Each free wheel of our spray cart hangs in a fork that is bolted up under the chassis. You are designing the plate between fork and chassis. Datum: the middle of its top face, over the wheel's centre.

Above, a 60 mm wide steel tube runs fore and aft over the datum, from 69 mm ahead to 70 mm behind. Below, the fork's two feet take four M10 bolts at 88 mm across and 105 mm fore and aft. The feet are 144 mm long, and their flat ends 58 mm to each side, where the legs turn down and bring in the load. A frame rail's side stands 95 mm inboard.

The wheel carries 1,300 N; count it double for bumps. Outdoor use, and 40 plates a year.

Bolts on an 88 mm spacing fall outside a 60 mm tube, so the plate must reach past the tube on both sides and carry the load back in bending. Each leg brings 1,300 N about 28 mm outside the tube's side, or 36 N m. Over the tube's 139 mm length, 8 mm plate gives 1,480 mm³ and about 25 MPa. That leaves ample reserve for side knocks in S235.

The plate is 132 mm wide and 144 mm long. It covers the feet fully, and leaves a few millimetres beyond the tube's ends. Its inboard edge stays 29 mm from the frame rail.

The four 11 mm holes lie 14 mm outside the tube's sides, so an M10 head, 9.2 mm to its corners, turns freely beside it. A laser cuts outline and holes in one go; the plate is then welded on and powder-coated with the chassis.

The model, in FreeCAD:

```python
"""Castor plate. The origin is the middle of its underside, 8 mm below the brief's datum; x runs across, y fore and aft, and z up toward the tube."""

import FreeCAD as App
import Part
from FreeCAD import Vector

CASTOR_W, CASTOR_L, CASTOR_T, CASTOR_PITCH = 132, 144, 8, (88, 105)
BOTH = (-1, 1)
CLEAR = {3: 3.4, 4: 4.5, 5: 5.5, 6: 6.6, 8: 9, 10: 11, 12: 13.5}


def grid(pitch):
    return [(s * pitch[0] / 2, k * pitch[1] / 2) for s in BOTH for k in BOTH]


plate = Part.makeBox(CASTOR_W, CASTOR_L, CASTOR_T, Vector(-CASTOR_W / 2, -CASTOR_L / 2, 0))
corners = [e for e in plate.Edges if abs(e.BoundBox.ZLength - CASTOR_T) < 0.01]
plate = plate.makeFillet(4, corners)
holes = [Part.makeCylinder(CLEAR[10] / 2, CASTOR_T + 2, Vector(x, y, -1)) for x, y in grid(CASTOR_PITCH)]

result = plate.cut(holes)
Part.show(result)
```
